A 35 kV outdoor fuse cutout hangs on its pole by one piece, which joins the middle of its insulator to the pole bracket. Distances count from the insulator's axis.

- **Front:** joins rigidly to the middle of a steel sleeve, 48 mm outside and 70 mm long. Dies later crimp 24 mm at each end of the sleeve, so only the 22 mm between may be used.
- **Back:** the bracket takes a flat bar 44 x 12 mm on one M12 bolt, parallel to the insulator and 174 mm from its axis. Nothing may reach beyond 265 mm.
- **Cover:** silicone is injected round the joint afterwards, out to 68 mm.
- **Load:** a careless pull on the fuse holder puts 145 N·m on the bar at the bolt, and the cutout's weight adds about 35 N·m. Nothing may bend.
- **Environment:** rain, frost and industrial dirt for decades, without care.
- **Number:** 2,400 a year.

The bracket fixes the bar at 44 x 12 mm, which leaves the steel grade and the joint to the sleeve to settle.

The bolt hole is the weakest place. It is 13.5 mm, so that an M12 bolt still passes after galvanising, and 30.5 mm of width remains. That gives 30.5 x 12² / 6 = 732 mm³, and 180 N·m on it makes 246 MPa. Mild steel with a yield of 235 would bend; S355 holds. The end is rounded at 22 mm about the hole, with 15 mm of steel left around it.

The outline is flat, so it is laser-cut from 12 mm plate and needs no die. The front is cut to a radius of 24 mm and cups a third of the sleeve's girth. This gives a weld about 50 mm long above and below. In the 22 mm band, 5 mm stays free on each side for those fillets.

Tongue and sleeve are galvanised after welding, so that zinc covers the weld too.

The model, in CadQuery:

```python
"""Mounting tongue."""

import cadquery as cq

BARREL_D = 48
TONGUE_L, TONGUE_T = 196, 12
TONGUE_W, TONGUE_HOLE = 44, 13.5  # ISO 273 hole for an M12 bracket bolt

hole_x = TONGUE_W / 2 - TONGUE_L

tongue = (
    cq.Workplane("XY")
    .moveTo(-12, -TONGUE_W / 2)
    .lineTo(hole_x, -TONGUE_W / 2)
    .threePointArc((-TONGUE_L, 0), (hole_x, TONGUE_W / 2))
    .lineTo(-12, TONGUE_W / 2)
    .close()
    .moveTo(hole_x, 0)
    .circle(TONGUE_HOLE / 2)
    .extrude(TONGUE_T / 2, both=True)
)

# saddle on the sleeve
barrel = cq.Workplane("XY").circle(BARREL_D / 2).extrude(TONGUE_T, both=True)

result = tongue.cut(barrel)
```
